In an underwater gripper, this part turns a nut's rotation into a straight pull on the jaws. Distances are forward from the housing's front face, with the jaws closed; it then moves 13.5 mm forward to open them. A bronze M10 x 1.5 nut lies from -62.5 to -35 mm. A 12 mm bush (-27 to -12 mm) and a 12 mm lip seal (-11.5 to -6.5 mm) follow, then a 12.3 mm guide bore to 51 mm. At 38 mm a fixed 5 mm pin points inward to 2.5 mm from the axis; it must stop rotation and end the stroke both ways. At 64 mm a 5 mm pin joins it to links whose inner faces are 5.6 mm apart. It takes 700 N of pull and 0.7 N m of twist, in sea water. 40 a year.

A seal runs on this rod in sea water, so it is stainless 316, turned and ground to 11.95 mm where it slides. It is 129 mm long.

The M10 tail is 22 mm long. With the jaws open, 10.5 mm of it is still in the nut. 

A keyway 5.1 mm wide and 4 mm deep takes the fixed pin. Its end centres are 13.5 mm apart, so its ends are the stroke's stops. The twist loads the pin's side with about 0.7 / 0.0042 = 167 N. The keyway begins 22 mm ahead of the housing's face and moves only forward, so it never reaches the seal.

The front is milled to a 5.5 mm tongue between the links, with the pin's hole at 64 mm. Beside the hole 36 mm² is left, the rod's weakest section: 700 / 36 = 19 MPa. At full reach only 6.5 mm of the ground part stays in the bush, so the guide bore has to help.

The part in OpenSCAD (millimetres):

```openscad
// Push rod.

$fn = 96;

ROD_D = 12;
ROD_TAIL = [-59, -34];
ROD_THREAD = 10;
STROKE = 13.5;
KEY_X = 38;
KEY_D = 5;
ROD_FIT = ROD_D - 0.05;
ROD_TIP = 70;
KEYWAY_DEPTH = 4;
KEYWAY_PLAY = 0.1;
ROD_PIN_X = 64;
TONGUE_T = 5.5;
eps = 0.01;

// (diameter, z) corners of a turned piece.
module turned(points) {
    rotate_extrude()
        polygon([for (p = points) [p[0] / 2, p[1]]]);
}

module blank() {
    d = ROD_FIT;
    tip = ROD_TIP;
    tail = ROD_TAIL[0];
    shoulder = ROD_TAIL[1];

    turned([
        [0, tail],
        [ROD_THREAD - 2, tail],
        [ROD_THREAD, tail + 1],
        [ROD_THREAD, shoulder - 3],
        [7.8, shoulder - 3],
        [7.8, shoulder],
        [d - 1.4, shoulder],
        [d, shoulder + 2],
        [d, tip - 1],
        [d - 2, tip],
        [0, tip]
    ]);
}

module tongue_cuts() {
    for (side = [0, 1])
        mirror([side, 0, 0])
            translate([TONGUE_T / 2, -ROD_D, ROD_PIN_X - 8])
                cube([ROD_D, 2 * ROD_D, ROD_TIP - ROD_PIN_X + 8 + eps]);
}

// the keyway's ends are the stroke's
module keyway() {
    hull()
        for (z = [KEY_X - STROKE, KEY_X])
            translate([ROD_FIT / 2 - KEYWAY_DEPTH, 0, z])
                rotate([0, 90, 0])
                    cylinder(d = KEY_D + KEYWAY_PLAY, h = KEYWAY_DEPTH + eps);
}

module pin_hole() {
    translate([0, 0, ROD_PIN_X])
        rotate([0, 90, 0])
            cylinder(d = 5, h = ROD_D, center = true);
}

difference() {
    blank();
    tongue_cuts();
    keyway();
    pin_hole();
}
```
